This is the top handrail along the open side of a raised service platform. Datum: the deck's surface, and the axis of the front corner upright.

- It runs between two corner uprights, 42 mm in diameter, whose axes are 2,658 mm apart.
- Its own axis is 920 mm above the deck.
- Three posts, 42 mm in diameter, end under it at 664.5, 1,329 and 1,993.5 mm.
- A person may lean on it with 500 N anywhere. It should hold even if the posts give no support.
- It must offer a comfortable grip, with no open ends or edges.
- Indoors, painted; 20 a year.

Round tube of 42 mm suits the hand and matches the uprights, so I use the same stock with a 4 mm wall. Its section modulus is about 4,150 mm³.

Without help from the posts, 500 N in the middle gives 500 x 2,658 / 4 = 332 N·m, or 80 MPa. With them the span is a quarter of that, and so is the stress. S235 is ample either way.

The tube is straight, so sawing and notching are all it needs. Each end is coped to a 42 mm saddle that wraps the upright's side, which closes the tube and gives the weld an even gap. There are no notches between the ends: the posts carry their own saddles, so the rail stays whole where people lean on it.

The brief's height is too low, though. With its axis at 920 mm, the rail's top is 920 + 21 = 941 mm above the deck, and the deck is 4.59 m above the floor, where a guard must be at least 1,100 mm high (ISO 14122-3): it is 159 mm short. So I ask the designer of the posts and the corner uprights to make them 160 mm longer. That brings the rail's axis to 1,080 mm, in place of the brief's 920, and its top to 1,080 + 21 = 1,101 mm. The rail itself is the same at either height.

The model, in OpenSCAD:

```openscad
// Outer rail, drawn on end: z runs along its axis, from the front corner upright's axis at z = 0; the uprights lie along x.

$fn = 96;

BEAM_W = 1200;
WALK_W = 1500;
POST_D = 42;
POST_WALL = 4;
GUARD_Y = (BEAM_W - POST_D) / 2;
REAR_GUARD_Y = GUARD_Y + WALK_W;
eps = 0.01;

// Round tube up z. start, end: diameter of the tube along x to which that end is coped.
module pipe(diameter, wall, length, start, end) {
    difference() {
        cylinder(d = diameter, h = length);
        translate([0, 0, -eps])
            cylinder(d = diameter - 2 * wall, h = length + 2 * eps);
        for (cope = [[start, 0], [end, length]])
            translate([0, 0, cope[1]])
                rotate([0, 90, 0])
                    cylinder(d = cope[0], h = 4 * diameter, center = true);
    }
}

pipe(POST_D, POST_WALL, GUARD_Y + REAR_GUARD_Y, POST_D, POST_D);
```
